Side guides on a conveyor vehicle stand on small blocks, three to a guide. Each block sits between the frame's top flange and the guide's base bar.

- The gap between flange and bar is 40 mm.
- Two M6 screws go down through bar, block and flange. They are 24 mm apart along the guide, on the flange's centre line.
- The flange is 48 mm wide. Along the guide, 54 mm is free, centred between the screws: a guide roller hangs under the bar beside each outer block.
- Someone may push the guide outward with 400 N, 318 mm above the flange. The three blocks share this.
- Faces must be square, so that the guide stands upright.

1200 a year.

At 1200 a year the cheapest block is a length of standard bar. This one is 6061 flat bar, 50.8 x 31.75 mm, sawn to 40 mm and drilled twice.

The push decides the width across the guide. It makes 400 x 0.318 = 127 N m, or 42 N m a block. Since both screws lie on the centre line, the block tips about its edge, 15.9 mm away. The screws then hold 42.4 / 0.0159 = 2670 N together, which two M6 screws do easily. A narrower bar would raise that force in proportion.

The 50.8 mm length leaves 10 mm of metal outside each 6.6 mm hole. The bar's own faces serve as the sides, so only the two sawn ends have to be square.

CAD program (FreeCAD, mm):

```python
"""Riser."""

import FreeCAD as App
import Part
from FreeCAD import Vector

CLEAR = {3: 3.4, 4: 4.5, 5: 5.5, 6: 6.6, 8: 9, 10: 11}
BULKHEAD_TOP = 612
BAR_Z = 652
RISER = (50.8, 31.75)
RISER_HOLES = (-12, 12)

height = BAR_Z - BULKHEAD_TOP

part = Part.makeBox(RISER[0], RISER[1], height, Vector(-RISER[0] / 2, -RISER[1] / 2, 0))
holes = [Part.makeCylinder(CLEAR[6] / 2, height, Vector(x, 0, 0)) for x in RISER_HOLES]
part = part.cut(holes)

result = part
Part.show(result)
```
